This is the left half of a breaker pole's insulating case, and the tray in which the pole is assembled. Datum: left face x = 0, rail floor u = 0 (forward), underside z = 0; points are (u, z) in mm.

- The pole is 27 wide and 110 high. The right half meets this one at x 13.5.
- A 35 mm EN 60715 rail, centred on z 55, has lips up to 1.5 thick. A separate slider holds the lower lip.
- The nose passes a 46 mm window centred on z 55.
- Rivets of 2.5 diameter: (40.5, 95.5), (5.5, 46.5), (70, 55), (6.5, 100), (5.5, 11), (36, 18.5).
- The handle turns about (70, 55), the contact arms on a 2.5 pin at (55, 50).
- Terminal screws, reached from the front: x 13.5, z 6 and x 7.7, z 104.
- Creepage from live parts to rivets: 6.3 or more.
- Arc gas leaves downward.
- 180,000 a year.

The case must insulate, locate the whole mechanism and stand near arcs. I mould it in PA6-GF30 V0, which is stiff and flame-retardant. The tool opens across the pole, so the inner seats and ribs run along x and parts drop in from the open side. Walls are mostly 1.5 mm, with 0.6 degrees of draft.

The lower screw hole lies on the seam. The upper screw sits at x 7.7, so the seam steps over to it there. Both holes are split between the halves and need no slide.

A plain seam would leave under 2 mm of surface between a live part and a rivet. Round five rivets, spigots reach 9 mm into the other half, which gives about 1 + 9 + 0.9 = 11 mm. A sleeve insulates the sixth and carries the handle.

The nose is 45 mm high. Behind the rail's upper lip sits a fixed hook with a 1.6 mm slot. A duct in the back leads the gas down.

The part in build123d (millimetres):

```python
"""Base, the left half of the case; the lid is the right half. Forward (u) is -y."""

from contextlib import contextmanager
from math import cos, radians, sin
from build123d import *

PITCH = 27
HEIGHT = 110
WALL = 1.5
RIB = 1.4
DRAFT = 0.6
PLAY = 0.1
SEAM = PITCH / 2
SHOULDER, NOSE, NOSE_LO, NOSE_HI = 44, 73, 32.5, 77.5  # DIN 43880 nose, 45 high
RAIL_LO, RAIL_HI, RAIL_LIP = 37.25, 72.75, 1.6  # EN 60715 hat rail, 35 +-0.3 wide, lips 1 or 1.5
STEP_BACK, STEP_FRONT, STEP_LO, STEP_HI = 62, 70, 63, 74  # seat of the front cap
AXLE = (70, 55)
DRUM_R = 6
POLE_RIVETS, STACK_RIVETS = [(40.5, 95.5), (5.5, 46.5), AXLE], [(6.5, 100), (5.5, 11), (36, 18.5)]
WALLED_RIVETS = POLE_RIVETS[:2] + STACK_RIVETS
RIVET_D = 2.5
RIVET_SEAT = 1
BOSS_R = 3.3
SPIGOT_X, AXLE_SLEEVE_X, AXLE_SLEEVE_R, LAP_X = 22.5, 17.5, 2.3, 21.5  # how far the base reaches into the lid
DUCT_U, DUCT_Z, LINER_U, LAP_T = -2.6, (4.2, 20), 2.65, 1  # exhaust duct and thick back wall
LIP_INSET = 0.75
LIP_X = SEAM + 3
LIP_U = 70.9
LIP_Z = 34.5
LIP_TOP = 46
OVALS, PORT, PORT_D = [(30, 92.3), (37.2, 43)], (35.5, 51.7), 4.6
PORT_STUD, PORT_SEAT = 2.5, 0.8
WEDGE_U, BLOCK_X, BLOCK_U, POCKET_LO, POCKET_HI, SLIDER_STROKE = -4.9, 4.3, -3.8, 23.5, 35.5, 3.2
OUTLINE = [(0, 0), (WALL, 0), (WALL, 2.7), (8.7, 2.7), (8.7, 0), (SHOULDER, 0, 1), (SHOULDER, NOSE_LO), (NOSE, NOSE_LO, 0.8),
           (NOSE, STEP_LO), (STEP_FRONT, STEP_LO), (STEP_FRONT, STEP_HI), (STEP_BACK, STEP_HI), (STEP_BACK, NOSE_HI),
           (SHOULDER, NOSE_HI), (SHOULDER, HEIGHT, 1.3), (-0.6, HEIGHT), (-0.6, 100.5), (0, 100.5)]
ROOM = [(WALL, DUCT_Z[0]), (9.8, DUCT_Z[0]), (9.8, WALL), (SHOULDER - WALL, WALL), (SHOULDER - WALL, NOSE_LO + WALL),
        (NOSE - WALL, NOSE_LO + WALL), *[(u - WALL, z - WALL) for u, z, *_ in OUTLINE[8:15]], (WALL, HEIGHT - WALL)]
TOP_X = 7.7
TOP_Z = 104
BOTTOM_Z = 6
TONGUE_U = 22.3
TONGUE_T = 2
TONGUE_FACE = TONGUE_U + TONGUE_T / 2
CAGE_RIBS = (14.5, 20, 25, 30)
CAGE_T = 1.8
OPENING = 9.6
CAGE_HALF = (OPENING + CAGE_T) / 2
CAGE_ROOM = (ROOM[1][0], 37)
CAGE_GUIDE = CAGE_HALF + CAGE_T / 2 + PLAY
BIMETAL_U = 35.5
BRACKET_Z = 95
SOLENOID, YOKE_L, YOKE_T, YOKE_W = (34.6, 23.5), 25.5, 1.5, 12.2
YOKE = [(7.8, YOKE_T / 2), (-8.7, YOKE_T / 2), (-8.7, YOKE_L - YOKE_T / 2), (7.8, YOKE_L - YOKE_T / 2)]
COIL_WIRE = 2.8
COIL_R = 6
PLUNGER_Z = -1.3
MAIN_X = 17.5
BYPASS_X = 5.3
BYPASS_T = 1.5
CHAMBER_FRONT = 31.4
ROOF_T = 2
TIP, TIP_SIZE, HORN_U, HORN_T, RUNNER_T = (27.9, 52), (4, 3.4, 1), 23.2, 1.5, 1
SILL = TIP[1] - TIP_SIZE[2]
FEED_U = SOLENOID[0] + COIL_R + (COIL_WIRE + HORN_T) / 2
HORN = [(HORN_U + HORN_T / 2, 17.5), (HORN_U + HORN_T / 2, SILL - HORN_T / 2), (FEED_U, SILL - HORN_T / 2), (FEED_U, 44.2)]
TAIL_Z = BRACKET_Z - (TONGUE_T + RUNNER_T) / 2
RUNNER = [(3.2, 21), (3.2, 40.8), (11, 43.6), (20.5, 58), (20.5, 69.5), (10.5, 76), (10.5, TAIL_Z), (30, TAIL_Z)]
PLATE_Z = (21.8, 38.8)
RESISTOR_X = 7.2
RESISTOR_U = 18
FORMER_Z = (68.4, 92.4)
JACKET = (10, 30.8)
STRAP_T, STRAP_U = 1.5, RESISTOR_U + JACKET[1] / 2
STRAP = [(STRAP_U + STRAP_T / 2, 69), (STRAP_U + STRAP_T / 2, 84.4), (BIMETAL_U - STRAP_T / 2, 86.9), (BIMETAL_U - STRAP_T / 2, 93.6)]
PIVOT = (55, 50)
PIN_D = 2.5
PIN_END = 0.4
SWING = 76
PADDLE_ANGLE = 37
OPEN = 13
PADDLE = [(3, -3.4), (12, -2, 1.4), (12, 2, 1.4), (3, 2.2)]
FEELER_Z = 64
FEELERS = [(12.8, 0.4), (5, 0.6)]
ARM_Z = (3, 8)
TORSION_X = 4
SLIDER_T = 0.8
CUT = Mode.SUBTRACT
SIDE = (Plane((0, 0, 0), x_dir=(0, -1, 0), z_dir=(-1, 0, 0)), Vector(1, 0, 0))  # (u, z), drawn along x
FRONT = (Plane.XZ, Vector(0, -1, 0))  # (x, z), drawn along u
PLAN = (Plane.XY, Vector(0, 0, 1))  # (x, y), drawn along z


def turned(point, angle, about=(0, 0)):
    c, s = cos(radians(angle)), sin(radians(angle))
    return (about[0] + point[0] * c - point[1] * s, about[1] + point[0] * s + point[1] * c)


OPENING_SEAT = (8.9, -10.3)
ROOF_Z = turned((-30.5, ARM_Z[1] - 1), -OPEN, PIVOT)[1] + 0.97
SPRING_PEG = turned((-2.6, -7.6), -SWING)


@contextmanager
def layer(start, end, taper=0, mode=Mode.ADD, view=SIDE):
    """A sketch at start, extruded to end; it narrows by taper degrees."""
    plane, way = view
    with BuildSketch(Plane(way * start, plane.x_dir, plane.z_dir), mode=Mode.PRIVATE) as sketch:
        yield sketch
    solids = [Solid.extrude(face, way * (end - start)) for face in sketch.sketch.faces()]
    if taper:
        neutral = Plane(way * start, z_dir=way * (end - start))
        solids = [s.draft([f for f in s.faces() if abs(f.normal_at().dot(way)) < 0.5], neutral, taper) for s in solids]
    add(solids, mode=mode)


def box(a0, a1, b0, b1, mode=Mode.ADD):
    with Locations(((a0 + a1) / 2, (b0 + b1) / 2)):
        Rectangle(abs(a1 - a0), abs(b1 - b0), mode=mode)


def disc(radius, *centres, mode=Mode.ADD):
    with Locations(*centres):
        Circle(radius, mode=mode)


def poly(*corners, mode=Mode.ADD):
    """A polygon; a third number rounds its corner."""
    face = Face(Wire.make_polygon([c[:2] for c in corners]))
    for a, b, radius in (c for c in corners if len(c) == 3):
        face = face.fillet_2d(radius, [face.vertices().sort_by_distance((a, b, 0))[0]])
    add(face if face.normal_at().Z > 0 else -face, mode=mode)


def across(lid):
    """Turns a depth from a shell's own side face into x."""
    return (lambda depth: PITCH - depth) if lid else (lambda depth: depth)


def half_body(lid):
    """The solid outside of one shell."""
    x = across(lid)
    with BuildPart() as body:
        with layer(SEAM, x(0), DRAFT):
            poly(*OUTLINE)
        with layer(SEAM, x(WALL), DRAFT):  # wedge with the fixed rail hook
            poly((1, 109), (-0.3, 109), (WEDGE_U, 78), (WEDGE_U, 73), (-2.8, 71), (-RAIL_LIP, 71), (-RAIL_LIP, RAIL_HI), (1, RAIL_HI))
        with layer(SEAM, x(5), DRAFT):  # pad in the rail's trough
            poly((1, 57.5), (1, 67.4), (0, 67.4), (-1.7, 67), (-1.7, 58), (0, 57.5))
        with layer(SEAM, x(BLOCK_X), DRAFT):  # slider block
            poly((1, 0), (1, RAIL_LO), (-2.6, RAIL_LO), (BLOCK_U, 36.5), (BLOCK_U, 0))
        with layer(x(2.6), x(BLOCK_X)):  # slider guides
            box(-3.6, -1.3, 0.5, 10)
            box(-3.6, -1.3, 26, 36)
        with layer(x(BLOCK_X), x(8.8), DRAFT, CUT):  # cored under them
            box(-1.3, 0, DUCT_Z[1] + 1.2, 36)
        with layer(x(0), x(2), mode=CUT):  # relief at the edge of the rail floor
            box(-1, 0.4, 43, 53)
    return body.part


def seam_step():
    """Round the upper terminal the seam steps over to the screw's axis."""
    poly((-2, 108.2), (3, 108.2), (3, 106), (30, 106), (30, 98.3), (46, 98.3), (46, 112), (-2, 112))


def handle_opening():
    disc(DRUM_R + 0.2, AXLE)
    poly(*[turned(corner, PADDLE_ANGLE - SWING, AXLE) for corner in PADDLE[:2]], AXLE)  # room for the paddle: off is at 69 degrees, but resetting the catch draws it on to about 73 of the 76 cut here


def cage_ribs(low, high):
    """They guide a cage and take the screwdriver's torque."""
    for u in CAGE_RIBS:
        box(u - RIB / 2, u + RIB / 2, low, high)


def hollow_out(lid):
    x, gap = across(lid), 0.3 if lid else 0.02
    with layer(x(WALL), x(PITCH - TOP_X + 1), -DRAFT, CUT):
        poly(*ROOM)
    with layer(x(3), SEAM, -DRAFT, CUT):  # core of the wedge
        poly((2, 74.2), (2, 95), (-0.9, 95), (-3.4, 78), (-3.4, 74.2))
    back, roof, tongue, horn = CAGE_ROOM[0], BOTTOM_Z + 4.5, TONGUE_U - TONGUE_T / 2 - gap, HORN[0][1] - gap
    with layer(x(WALL), SEAM, DRAFT):
        disc(BOSS_R, *WALLED_RIVETS)
        for u, z in WALLED_RIVETS[1:3]:
            box(1, u, z - 2, z + 2)
        # Walls that keep the arc gas from the supply terminal and its tongue
        poly((back - RIB, 3.5), (back, 3.5), (back, roof), (tongue, roof), (tongue, 16.1), (HORN_U + 1, 16.1), (HORN_U + 1, horn),
             (tongue - RIB, horn), (tongue - RIB, roof + RIB), (back - RIB, roof + RIB))
        box(TONGUE_FACE + gap, CAGE_ROOM[1], roof, roof + RIB)
    for middle, low, high in ((TOP_X, TOP_Z - 4.4, HEIGHT - 1), (SEAM, 1, BOTTOM_Z + 4.6)):
        with layer(x(WALL), middle, DRAFT):  # a thicker wall keeps the screw heads from a finger
            box(SHOULDER - 2.6, SHOULDER - 1, low, high)
    with layer(x(WALL), x(3), 10):  # fences with a lead-in for arc chute, runner, fixed contact and partition
        for u in (7, 16):
            box(u, u + 4, PLATE_Z[0] - PLAY - RIB, PLATE_Z[0] - PLAY)
        box(RUNNER[3][0] - 0.55 - RIB, RUNNER[3][0] - 0.55, 59, 65)
        box(HORN_U + HORN_T + 0.05, HORN_U + HORN_T + 0.05 + RIB, 28, 40)
        box(26.3, 26.3 + RIB, 44, SILL - HORN_T)
        box(CHAMBER_FRONT + RIB + PLAY, CHAMBER_FRONT + 2 * RIB + PLAY, 53, 61)
        box(23, CHAMBER_FRONT, ROOF_Z + ROOF_T + 0.05, FORMER_Z[0] - PLAY)


def exhaust(lid):
    # The gas passes behind the rivet and leaves downward, clear of conductor and slider
    x, lap = across(lid), 0 if lid else LAP_T + PLAY
    with layer(x(BLOCK_X + 1), SEAM, -DRAFT, CUT):
        box(DUCT_U + lap, 2, DUCT_Z[0] + PLAY, DUCT_Z[1] - lap)
        for u in (2.2, 5.8):
            box(u, u + 2.3, 2, DUCT_Z[0] + 1)


def rivet_bores(lid, mode):
    for start, centres in ((SPIGOT_X, WALLED_RIVETS), (AXLE_SLEEVE_X, [AXLE])):
        with layer(start + PLAY, across(lid)(0), -DRAFT, mode):
            disc((RIVET_D + PLAY) / 2, *centres)


def rivet_seats(lid, mode):
    x, (u, z) = across(lid), POLE_RIVETS[0]
    with layer(x(0), x(RIVET_SEAT), mode=mode):
        disc(2.6, *POLE_RIVETS, *STACK_RIVETS)
        box(u, SHOULDER + 1, z - 2.1, z + 2.1)


def pierce(lid):
    x = across(lid)
    exhaust(lid)
    with layer(x(10), SEAM, -DRAFT, CUT):  # room for the blade that draws the slider
        box(BLOCK_U - 1, -0.5, -1, 2.2)
    with layer(SEAM + 1 if lid else FEELERS[1][0] - 1.2, SEAM, -DRAFT, CUT):  # under the front cap a key reaches the trip screws
        box(STEP_FRONT - 2, STEP_FRONT + 1, STEP_LO + PLAY, FEELER_Z + 1.2)
    with layer(x(WALL - PIN_END), x(5), mode=CUT):  # bore of the pivot pin
        disc(PIN_D / 2 + 0.02, PIVOT)
    with layer(POCKET_LO, POCKET_HI, mode=CUT, view=PLAN):  # trough of the slider spring
        disc(3.7, (SEAM, -BLOCK_U))
    with layer(x(SEAM - 3.7), SEAM, -DRAFT, CUT):  # room for the slider's tab
        box(BLOCK_U - 1, -0.5, POCKET_HI - SLIDER_T - SLIDER_STROKE, POCKET_HI)
    for middle, z, face, inward in ((TOP_X, TOP_Z, HEIGHT, -1), (SEAM, BOTTOM_Z, 0, 1)):
        with layer(SHOULDER - 3, SHOULDER + 1, mode=CUT, view=FRONT):
            disc(3.5, (middle, z))
        with layer(face - 0.2 * inward, face + 1.7 * inward, 20, CUT, PLAN):  # conductor funnel
            box(middle - 5.5, middle + 5.5, -22, -11)
    with layer(HEIGHT - 0.4, HEIGHT + 1, mode=CUT, view=PLAN), Locations((TOP_X, -7.5)):  # groove for a marker tag
        RectangleRounded(12, 2.6, 0.6)
    rivet_bores(lid, CUT)
    rivet_seats(lid, CUT)
    with layer(x(0), x(0.4), mode=CUT), Locations(*OVALS):
        SlotOverall(8.2, 6.8, rotation=90)


su, sz = SOLENOID
with BuildPart() as base:
    add(half_body(False))
    with layer(TOP_X, SEAM, -DRAFT, CUT):
        seam_step()
    hollow_out(False)
    with layer(WALL, SEAM, -DRAFT, CUT):
        handle_opening()
    with layer(0, WALL):  # handle cheek
        disc(DRUM_R, AXLE)
    with layer(WALL, TORSION_X + 0.2):  # arbor of the handle spring
        disc(BOSS_R, AXLE)
    with layer(TORSION_X, AXLE_SLEEVE_X, DRAFT):  # the handle's journal, which also insulates its rivet
        disc(AXLE_SLEEVE_R, AXLE)
    with layer(WALL, 6.5, DRAFT):  # anchor of the handle spring
        disc(1.2, turned(SPRING_PEG, 0, AXLE))
    with layer(WALL, BYPASS_X - BYPASS_T / 2 - 0.2):  # pivot seat, which guides the bypass arm
        disc(3.6, PIVOT)
    with layer(SEAM, SPIGOT_X, DRAFT):  # spigots give 11 mm of creepage to the rivets
        disc(2.25, *WALLED_RIVETS)
    with layer(WALL, SEAM, DRAFT):  # a lap over the seam gives 10 mm of creepage to rail and slider
        box(1, LINER_U, DUCT_Z[1] - LAP_T - 2 * PLAY, POLE_RIVETS[1][1])
    with layer(SEAM, LAP_X, DRAFT):
        low, high, top = DUCT_Z[0] + 2 * PLAY, DUCT_Z[1], POLE_RIVETS[1][1] - 2 - PLAY
        poly((DUCT_U, low), (DUCT_U + LAP_T, low), (DUCT_U + LAP_T, high - LAP_T), (WALL + LAP_T, high - LAP_T), (WALL + LAP_T, top),
             (WALL, top), (WALL, high), (DUCT_U, high))
    with layer(WALL, LIP_X, DRAFT):  # a lip in the seam keeps arms and springs 6.3 mm from a finger on the nose
        box(SHOULDER, NOSE - LIP_INSET, NOSE_LO + LIP_INSET, LIP_TOP)
        box(0, LIP_U, LIP_Z, HEIGHT, CUT)
    with layer(WALL, SEAM - CAGE_GUIDE, DRAFT):  # beside the lower cage
        cage_ribs(1, BOTTOM_Z + 5)
    with layer(WALL, TOP_X - CAGE_GUIDE, mode=CUT):  # room for the upper cage
        box(CAGE_ROOM[0] + 0.05, CAGE_ROOM[1], TOP_Z - 4.4, TOP_Z + 4.4)
    with layer(WALL, 13, DRAFT):  # its wall is slit for the tongue, and takes the screwdriver's push on it
        box(11, 36, TOP_Z - 4.5 - RIB, TOP_Z - 4.5)
        box(28, 28 + RIB, BRACKET_Z + TONGUE_T / 2, TOP_Z - 5)
        box(TONGUE_U - 1.02, TONGUE_U + 1.02, 0, HEIGHT, CUT)
    with layer(WALL, RESISTOR_X - JACKET[0] / 2):  # the resistor stands off the wall on two ribs
        box(5, 5 + RIB, FORMER_Z[0] + 2, FORMER_Z[1] - 3)
        box(STRAP_U - 2, STRAP_U - 0.05, FORMER_Z[0] + 2, FORMER_Z[1] - 3)
    with layer(WALL, 3):  # fences of resistor and heat strap
        box(8, 17, FORMER_Z[0] - 2 * PLAY - RIB, FORMER_Z[0] - 2 * PLAY)
        box(8, 17, FORMER_Z[1] + 2 * PLAY, FORMER_Z[1] + 2 * PLAY + RIB)
        for u, z in STRAP[::2]:
            box(u + STRAP_T / 2 + 0.05, u + STRAP_T / 2 + RIB, z + 0.5, z + 4)
    with layer(WALL, MAIN_X + YOKE[1][0] - YOKE_T / 2, DRAFT):  # seat of the yoke
        box(su - 3, su - 3 + RIB, sz - 0.5, sz + YOKE_L - 1)
        box(su + 2, su + 2 + RIB, sz - 0.5, sz + YOKE_L + 0.5)
    with layer(WALL, 12, DRAFT):
        box(su - 4, SHOULDER - 1, sz - 2.6, sz - 0.05)
        box(su + 2.4, SHOULDER - 1, sz + YOKE_L + 0.05, sz + YOKE_L + RIB)
        box(su + YOKE_W / 2 + 0.05, SHOULDER - 1, sz + YOKE_L - 4, sz + YOKE_L + RIB)
    z = sz + PLUNGER_Z + 0.14
    with layer(WALL, MAIN_X + 3, DRAFT):  # back stop of the plunger
        poly((su - 4.5, z - 2.4), (su - 2, z - 2.4), (su - 0.8, z - 0.8), (su - 0.8, z), (su - 4.5, z))
    z = PIVOT[1] + OPENING_SEAT[1]
    with layer(WALL, SEAM, DRAFT):  # seat of the opening spring
        box(NOSE - 3, NOSE - 1, z + 2.7, z + 2.7 + RIB)
        box(NOSE - 3, NOSE - 1, NOSE_LO + 1, z - 2.9)
    pierce(False)
    with layer(0, WALL, mode=CUT):
        disc((PORT_STUD + PLAY) / 2, PORT)
    with layer(0, PORT_SEAT, mode=CUT):
        disc(PORT_D / 2, PORT)
    with layer(0, 0.5, mode=CUT):  # small pocket at the upper back corner
        box(0.6, 3, 102.6, 105)

result = base.part
```
